One plain bearing is wanted for the hip and knee pivots of a wearable leg frame. Sixteen go into each frame, so 160 a year.

- It goes into a reamed 10 mm H7 hole, either in an aluminium lug 8 mm thick or across a 20 mm slotted bar. The bar may take one from each face, and its slots are 5.5 mm deep.
- Steel journals of 7.95 mm run in it, as does an 8 mm shoulder screw at the knee. There the two bushes sit in two bars, and are reamed 8 mm H7 in line after pressing, with the bars tied together.
- It also takes the side thrust, in a gap of 1.5 mm between the bar's face and the next part. Leave 0.3 mm of that as play.

The knee stop puts 5,000 N on two bushes. Motion is slow and swinging. There is no oil, because clothing is near; dry graphite is allowed. It should wear before the steel does, and be replaceable.

Phosphor bronze runs on steel with dry graphite, stands edge load and wears before the journal. At 160 a year it is turned and reamed from bar.

The body is 8 mm long. In the lug that fills the full thickness. In a slotted bar it reaches 2.5 mm past the slot's floor into the core, and two bushes still leave 4 mm between them.

The outside is 10.03 mm, a light press fit in the 10 mm hole, with a lead-in at the end that goes in first. The bore is 8 mm, chamfered at both ends. Pressing closes it by up to about 0.03 mm, which still leaves the 7.95 mm journals some 0.02 mm of play. The 8 mm screw at the knee needs the reaming after pressing.

A 14 mm flange takes the thrust. It is 1.2 mm thick, which leaves the 0.3 mm of play in the 1.5 mm gap.

At the knee stop each bush sees 2,500 N / (8 × 8.6 mm) = 36 MPa, at rest.

The part in build123d (millimetres):

```python
"""Pivot bush. The flange stands on z = 0, and is the thrust face."""

from build123d import *

PIVOT_HOLE = 8
AXLE_HOLE = 7
LEAD_IN = 0.3
LEAD_TAPER = 0.25
BUSH_D = 10.03
BUSH_LONG = 8
BUSHES = {"Pivot bush": PIVOT_HOLE, "Axle bush": AXLE_HOLE}
THRUST_D = 14
THRUST_T = 1.2


def journal(d, start, end):
    """(r, z) along a running or pressed diameter. The lead-ins are shallow, to leave wide end faces."""
    face, rim = d / 2 - LEAD_IN * LEAD_TAPER, d / 2
    return [(face, start), (rim, start + LEAD_IN), (rim, end - LEAD_IN), (face, end)]


name = "Pivot bush"

bore, length = BUSHES[name] / 2, THRUST_T + BUSH_LONG
with BuildPart() as bush:
    with BuildSketch(Plane.XZ) as section:
        Polygon((bore, 0), (THRUST_D / 2, 0), (THRUST_D / 2, THRUST_T), (BUSH_D / 2, THRUST_T), *journal(BUSH_D, 0, length)[2:], (bore, length), align=None)
        chamfer(section.vertices().group_by(Axis.X)[0], LEAD_IN)
    revolve(axis=Axis.Z)

result = bush.part
```
